A diver's gloved hand turns the air valve of a helmet with this part, and may force it with 3 N·m at the end stops. Distances count outward from the helmet's wall with the valve shut. A nut, 28 mm across its corners, reaches 12.5 mm; the valve's M16 neck reaches 20 mm. The 10 mm stem ends in a shoulder at 32 mm, followed by a 7 mm square 7 mm long, then an M5 thread to 48 mm for a locknut. Opening takes three turns and moves the stem out 4.5 mm. Fingers need room behind the grip. Used in sea water, 200 a year.

Gloved fingers need a wide grip well off the wall, while the drive is a small square far out on the stem. The handle is therefore a 48 mm grip, 10 mm thick, on a 32 mm skirt, 24 mm long in all. It is turned from brass bar, milled, broached and nickel-plated.

The grip's back stands 30 mm from the wall. Eight finger grooves, 3 mm deep, are cut round the rim with a 12 mm cutter.

The skirt starts at 16 mm, 3.5 mm clear of the nut. A 22 mm hollow, 16 mm deep, swallows the end of the M16 neck and brings the handle's floor on to the stem's shoulder. The last 8 mm carry a 7.1 mm square hole. It is open at both ends, so a broach can pass through. The M5 locknut, 8 mm across its flats, laps this hole by at most 0.45 mm a side and would dig into the brass. A stainless steel M5 washer therefore goes under it, 10 mm across and 1 mm thick, which laps the hole by 1.45 mm a side; the 8 mm of thread beyond the handle has room for both.

At 3 N·m the 7 mm of engaged square bears about 6 × 3000 / (7 × 7²) = 52 MPa, which the brass stands.

CAD program (CadQuery, mm):

```python
"""Handle. z counts outward from the skirt's open end, which is 16 mm from the helmet's wall with the valve shut."""

import cadquery as cq

PLAY = 0.1
EDGE = 0.5
SQUARE = 7
HANDLE_SKIRT = (32, 14)
HANDLE_D = 48
HANDLE_L = 24
HANDLE_HOLLOW = (22, 16)
LOBES = 8
LOBE_D = 12
LOBE_DEPTH = 3

skirt_d, skirt_l = HANDLE_SKIRT
hollow_d, hollow_l = HANDLE_HOLLOW

skirt = cq.Workplane("XY").circle(skirt_d / 2).extrude(skirt_l).faces("<Z").edges().chamfer(EDGE)

grip = (
    cq.Workplane("XY", origin=(0, 0, skirt_l))
    .circle(HANDLE_D / 2)
    .extrude(HANDLE_L - skirt_l)
    .edges("%CIRCLE")
    .chamfer(1)
)

finger_grooves = (
    cq.Workplane("XY")
    .polarArray((HANDLE_D + LOBE_D) / 2 - LOBE_DEPTH, 180 / LOBES, 360, LOBES)
    .circle(LOBE_D / 2)
    .extrude(HANDLE_L)
)

hollow = cq.Workplane("XY").circle(hollow_d / 2).extrude(hollow_l)
# An M5 washer, 10 mm across, keeps the locknut from digging into the edges of this hole
square_hole = cq.Workplane("XY").rect(SQUARE + PLAY, SQUARE + PLAY).extrude(HANDLE_L)

handle = skirt.union(grip).cut(finger_grooves).cut(hollow).cut(square_hole)

result = handle
```
